Design the sliding body that carries a brake booster's air valve; 100,000 a year. Stations are mm behind the face on which a 24 mm rubber disc lies.

- The output rod's cup, 24 bore and 28 outside, overlaps this end by 3.
- The return spring's dished seat bears at 6, from 46 to 62 diameter.
- The diaphragm plate, bore 40.6, pushes forward at 10.6 with 3.2 kN; outside 50 diameter it slopes forward 16.6°.
- The plunger has a 15.8 shank and an 11.9 tip 3.6 long.
- A key 18 wide crosses at 22.8 to 26.3 and needs air past it to the rear chamber.
- A rubber valve with a 29.7 lip waits at 39. Moving 0.8 forward, it must shut off the front chamber's vacuum outside the plunger's 17 seat.
- Its 30.8 spring ring stops at 51.5.
- A 38.2 guide sits at 30.5 to 36; stroke is 32.
- A boot's bead, 34.6 bore, grips at 79, where filtered air enters.

Passages, seats and guides all sit in one piece, so it is injection moulded in PBT-GF30 instead of machined.

The plate pushes on a flange 62 mm across, with a 1.2 mm fillet at its root. A ring 10 mm high on the flange's front takes that thrust in hoop. Two curved slots lead vacuum to a rounded seat of 20.4 to 23.6 mm diameter, outside the plunger's. Four blind pockets between them keep the wall even.

A slide forms the key's tunnel, 18.3 by 3.7 mm, which also passes air to the rear chamber. The 31 mm tail bore has a shoulder for the spring ring, and 1.9 mm of wall remains under the boot's groove. A flat on the flange's rim sinks the gate by 1 mm.

The tail tapers from 38.2 to 36.9 mm so that it leaves the mould. The price is play in the guide, which grows from about 0.2 to 0.5 mm a side over the stroke.

The model, in OpenSCAD:

```openscad
// Valve body. z points forward, and the face on which the rubber disc lies is at z = 19, so a station in the brief is 19 - z.

$fn = 96;
BODY_FN = 180;
FILLET_STEPS = 8;
eps = 0.01;

SHEET = 1.2;
STOP_Z = -8.5;
PLATE_Z = 7.2;
TAIL_R = 19.1;
TAIL_END_R = 18.45;
TAIL_Z = -62;
TAIL_BORE = 15.5;
TAIL_FILLET = 1.2;
BOOT_GROOVE_R = 17.7;
BOOT_GROOVE = [TAIL_Z + 1.3, TAIL_Z + 2.9];
BASE_R = 31;
BASE_RIM_Z = 10.6;
BASE_Z = 13;
GATE_FLAT = 30;
HOOP_R = [16.2, 20.6];  // a ring on the flange's front, which takes the plate's thrust in hoop
HOOP_Z = 23;
SLOT_R = 14.1;
SLOT_W = 3.4;
PASSAGES = [[90, 270], 52];  // where the slots lie, and their arc
POCKETS = [[27, 153, 207, 333], 30];
DISC_R = 12;
DISC_Z = 19;
DISC_GAP = 0.05;
TIP_R = 6;
GUIDE_R = 8;
KEY_Z = STOP_Z + SHEET;
KEY_T = 3.5;
KEY_W = 18;
POPPET_Z = -20;
POPPET_R = 14.5;
RING_Z = -32.5;
VACUUM_GAP = 0.8;

function unit(v) = v / norm(v);

// The arc that rounds a corner between its two neighbours.
function fillet(before, corner, after, radius) =
    let (
        u = unit(before - corner),
        v = unit(after - corner),
        half = acos(u * v) / 2,
        centre = corner + unit(u + v) * radius / sin(half),
        start = corner + u * radius / tan(half) - centre,
        turn = sign(cross(v, u)) * (180 - 2 * half)
    )
    [for (i = [0:FILLET_STEPS])
        let (a = turn * i / FILLET_STEPS)
        centre + [start.x * cos(a) - start.y * sin(a), start.x * sin(a) + start.y * cos(a)]];

// The points of the face within corners [x, y] or [x, y, fillet].
function outline(corners) =
    let (n = len(corners), points = [for (c = corners) [c[0], c[1]]])
    [for (i = [0:n - 1])
        each len(corners[i]) > 2
            ? fillet(points[(i + n - 1) % n], points[i], points[(i + 1) % n], corners[i][2])
            : [points[i]]];

module make_ring(bore, outside, height) {
    difference() {
        cylinder(d = outside, h = height);
        translate([0, 0, -eps])
            cylinder(d = bore, h = height + 2 * eps);
    }
}

// The key's tunnel, which also leads air to the rear chamber.
module valve_body_window(length) {
    translate([-length / 2, -(KEY_W + 0.3) / 2, KEY_Z - 0.2])
        cube([length, KEY_W + 0.3, KEY_T + 0.2]);
}

// A round-ended slot along the circle SLOT_R, centred on +x, which narrows from the flange's front to its floor.
module arc_slot(arc, floor_z, taper) {
    top = SLOT_W / 2;
    bottom = top - (BASE_Z - floor_z) * tan(taper);
    rotate([0, 0, -arc / 2])
        rotate_extrude(angle = arc)
            polygon([
                [SLOT_R - bottom, floor_z], [SLOT_R + bottom, floor_z],
                [SLOT_R + top, BASE_Z + eps], [SLOT_R - top, BASE_Z + eps],
            ]);
    for (end = [-arc / 2, arc / 2])
        rotate([0, 0, end])
            translate([SLOT_R, 0, floor_z])
                cylinder(r1 = bottom, r2 = top, h = BASE_Z + eps - floor_z);
}

module slots(places, floor_z) {
    for (angle = places[0])
        rotate([0, 0, angle])
            arc_slot(places[1], floor_z, taper = 0.6);
}

seat = POPPET_Z + VACUUM_GAP;
front = PLATE_Z + SHEET;
groove = KEY_Z - 3;
inner = HOOP_R[0];
outer = HOOP_R[1];
profile = outline([
    [TIP_R, DISC_Z], [DISC_R - DISC_GAP, DISC_Z], [DISC_R - DISC_GAP, BASE_Z], [inner, BASE_Z],
    [inner + 0.15, HOOP_Z, 0.8], [outer - 0.3, HOOP_Z, 0.8], [outer, BASE_Z, 1.2],
    [BASE_R - 0.05, BASE_Z], [BASE_R, BASE_RIM_Z], [23.6, front], [TAIL_R, front, TAIL_FILLET],
    [TAIL_END_R, TAIL_Z, 0.8], [TAIL_BORE + 0.3, TAIL_Z], [TAIL_BORE, RING_Z], [POPPET_R + 0.1, RING_Z],
    [POPPET_R - 0.15, groove], [12.2, groove],
    [11.8, seat, 0.5], [10.2, seat, 0.5],  // vacuum seat
    [10, KEY_Z + KEY_T], [GUIDE_R + 0.2, KEY_Z + KEY_T], [GUIDE_R, DISC_Z - 3],
    [TIP_R + 0.4, DISC_Z - 3], [TIP_R, DISC_Z - 2.6],
]);

difference() {
    rotate_extrude($fn = BODY_FN)
        polygon(profile);

    // vacuum passages, and pockets that even the wall
    slots(PASSAGES, groove - eps);
    slots(POCKETS, KEY_Z + KEY_T + 2.5);

    valve_body_window(2 * BASE_R);

    // the groove that holds the boot's bead
    translate([0, 0, BOOT_GROOVE[0]])
        make_ring(2 * BOOT_GROOVE_R, 2 * TAIL_R, BOOT_GROOVE[1] - BOOT_GROOVE[0]);

    // a flat on the flange's rim sinks the gate
    translate([-2 * BASE_R, GATE_FLAT, -2 * BASE_R])
        cube([4 * BASE_R, BASE_R, 4 * BASE_R]);
}
```
